- Bottom bar of a three-phase transformer core. It closes the magnetic path between three upright limbs.
- Datum: its centre line, at the middle limb.
- Limbs stand at 0 and ±410. Their sheets are 140 wide over the middle 172 of the stack, then 130 out to 216, 120 to 240, 100 to 264 and 80 to 292.
- The outer limbs end in 45° mitres through the crossing of the centre lines. The middle limb ends in a 90° point on the yoke's centre line. From book to book these joints shift by 6 mm along the yoke, over three places.
- Flux: 12.8 V a turn at 50 Hz. The whole 920 kg core may lose 1,000 W at no load, or 1.1 W/kg.
- Limbs and upper yoke, 700 kg, stand on it. Two pads, 100 wide, carry it at ±400, 70 below the centre line.
- Clamps squeeze its two faces with 16 kN in all.
- 300 a year, in air of up to 40 °C.

Loss decides the material. Grain-oriented sheet, 0.27 thick, has low loss only along its rolling direction, so the yoke's sheets run lengthwise and the flux turns the corners at 45° mitres.

Each packet has the width of the limbs' packet that it meets. Every joint then closes over its full length, but for the 6 mm of shift, and the net section stays at 362 cm²: 12.8 / (4.44 x 50 x 0.0362) = 1.6 T.

The notch for the middle limb is a 90° V that stops at the centre line. The other half of the width runs through, so each sheet stays in one piece from end to end.

Successive books are slid along by -6, 0 and +6 mm. The gap of one joint is then bridged by the sheets beside it, and friction in these laps helps to hold the core together. As the books are only slid, one sheet shape per width is enough, five in all. They are sheared from strip and stacked. The longest sheets measure 960, or 972 over the laps.

The part in FreeCAD (millimetres):

```python
"""Lower yoke, drawn upside down about its centre line: half a turn about x brings its joints up to the limbs."""

import FreeCAD as App
import Part
from FreeCAD import Vector

PITCH = 410
PACKETS = ((172, 140), (216, 130), (240, 120), (264, 100), (292, 80))  # stack up to this step, width of its sheets
STACK = PACKETS[-1][0]
STEP_LAPS = (-6, 0, 6)
BOOK = 2


def laminated(sheet):
    """Books stacked along x. sheet gives the corners of a book from half its width and its lap."""
    books = []
    for k in range(STACK // BOOK):
        x = k * BOOK - STACK / 2
        width = max(width for stack, width in PACKETS if abs(x + BOOK / 2) < stack / 2)
        corners = [Vector(x, y, z) for y, z in sheet(width / 2, STEP_LAPS[k % len(STEP_LAPS)])]
        profile = Part.Face(Part.makePolygon(corners + corners[:1]))
        books.append(profile.extrude(Vector(BOOK, 0, 0)))
    return books[0].multiFuse(books[1:]).removeSplitter()


def yoke_outline(half, lap):
    """Mitred at both ends and notched for the centre limb, with the joints facing down."""
    right = [(half, -half), (PITCH - half, -half), (PITCH + half, half)]
    return [(y + lap, z) for y, z in [(0, 0), *right, *((-y, z) for y, z in reversed(right))]]


result = laminated(yoke_outline)
Part.show(result)
```
